- Red side light window on a robotic mower's left rear corner. It must be seen from the side and from behind.
- Below it runs a housing flange, 2.5 mm thick, that rises rearward at 14°. It may be recessed by up to 1.3 mm.
- Above it, a cover's lower edge comes down to 5.3 mm over the flange, once the cover is screwed on.
- In plan, the cover's flank runs straight aft at x 197, turns inward at y 124 on a 26 mm radius, and heads for (65, 207). Datum: the mower's cutter axis, x left, y rear.
- An adhesive LED strip lies about 6 mm inside the flank, from y 81 to 107, and leans inward with it at 42°.
- Sun, rain, a hose and brushing twigs; no other load.
- Fitted by hand, with no time for glue. 60,000 a year.

Polycarbonate lets the light through and takes knocks from twigs, so the lens is moulded in it, tinted red. It must be a UV-stabilised grade, as plain polycarbonate yellows and turns brittle in the sun. It is 2.2 mm thick and runs from y 81 to 179, so it wraps round the corner and shows to the side and to the rear.

The cover's edge already presses down from above, so the lens needs no screw. It fills the 5.3 mm between flange and edge. A tongue under its foot, 1.1 mm deep and 1.7 mm thick at its root and 1.6 mm at its tip, stands in a groove in the flange and stops it from sliding out. The tongue is shorter than the lens, from y 90 to 176.

The visible face leans inward by 12°. Its back stays at least 1.5 mm clear of the LED strip, which comes closest at its foot.

The part in CadQuery (millimetres):

```python
"""Side lens left."""

import math
import cadquery as cq

WALL = 2.5
DRAFT = 1
SEAL_GAP = 1.2
BELT = [(-340, 126), (-278, 126), (-185, 162), (-96, 162), (-36, 145), (356, 245)]
FLANKS = [(0, -130, 181, 14), (197, -38, 154, 28), (197, 124, 194, 26), (65, 207, 215, 22), (45, 246, 221, 12)]
SHELL_EDGE = 9
LENS_LEAN = 12
LENS_TONGUE = 1.1
LENS_Y = (81, 179)


def tan(degrees):
    return math.tan(math.radians(degrees))


def both(half):
    """A whole outline from its half on +x."""
    return [*half, *((-x, *rest) for x, *rest in reversed(half) if x)]


def outline(points, z, shrink=0):
    """A closed counterclockwise wire through (x, y, corner radius); shrink comes off the radii."""
    spots = [cq.Vector(x, y, z) for x, y, _ in points]
    ways = [(b - a).normalized() for a, b in zip(spots, spots[1:] + spots[:1])]
    corners = []
    for k, corner in enumerate(spots):
        a, b = ways[k - 1], ways[k]
        r = max(points[k][2] - shrink * math.copysign(1, a.cross(b).z), 0.3)
        half = a.getAngle(b) / 2
        corners.append((
            corner - a * (r * math.tan(half)),
            corner + (b - a).normalized() * (r / math.cos(half) - r),
            corner + b * (r * math.tan(half)),
        ))
    edges = []
    for here, there in zip(corners, corners[1:] + corners[:1]):
        edges.append(cq.Edge.makeThreePointArc(*here))
        edges.append(cq.Edge.makeLine(here[2], there[0]))
    return cq.Wire.assembleEdges(edges)


def leaning(lean, inset, z0=128, z1=256):
    """A solid with flat flanks through the points (x, y, z, corner radius), mirrored, all with the same lean."""
    points = both(FLANKS)
    wires = []
    for z in (z0, z1):
        lines = []
        for a, b in zip(points, points[1:] + points[:1]):
            start, end = cq.Vector(a[0], a[1], 0), cq.Vector(b[0], b[1], 0)
            inward = cq.Vector(0, 0, 1).cross(end - start).normalized()
            start, end = (
                q + inward * ((z - p[2]) * tan(lean) + inset / math.cos(math.radians(lean)))
                for q, p in ((start, a), (end, b))
            )
            lines.append((start, end - start))
        spots = [
            p + u * ((q - p).cross(v).z / u.cross(v).z)
            for (p, u), (q, v) in zip(lines[-1:] + lines, lines)
        ]
        wires.append(outline([(s.x, s.y, p[3]) for s, p in zip(spots, points)], z, inset))
    return cq.Workplane(obj=cq.Solid.makeLoft(wires, True))


def lens_strip(outside, inside, low, high, y0, y1):
    """What lies between two flanks (lean, inset) along the shell's edge, between two heights over the belt line."""
    band = (
        cq.Workplane("YZ")
        .polyline([(y, z + low) for y, z in BELT] + [(y, z + high) for y, z in reversed(BELT)])
        .close()
        .extrude(320, both=True)
    )
    height = 80
    narrowing = 2 * height * tan(DRAFT)
    block = (
        cq.Workplane("XY", origin=(155, (y0 + y1) / 2, 150))
        .rect(130, y1 - y0)
        .workplane(offset=height)
        .rect(130 - narrowing, y1 - y0 - narrowing)
        .loft(ruled=True)
    )
    return band.intersect(block).intersect(leaning(*outside)).cut(leaning(*inside))


flange = SEAL_GAP + WALL
lens = lens_strip((LENS_LEAN, 0.4), (LENS_LEAN, 2.6), flange, SHELL_EDGE, *LENS_Y)

# It stands in a groove of the upper housing, and the shell's edge holds the lens down in it.
lens_tongue = lens_strip((-2, -0.6), (2, 1.4), flange - LENS_TONGUE, flange, LENS_Y[0] + 9, LENS_Y[1] - 3)

result = lens.union(lens_tongue)
```
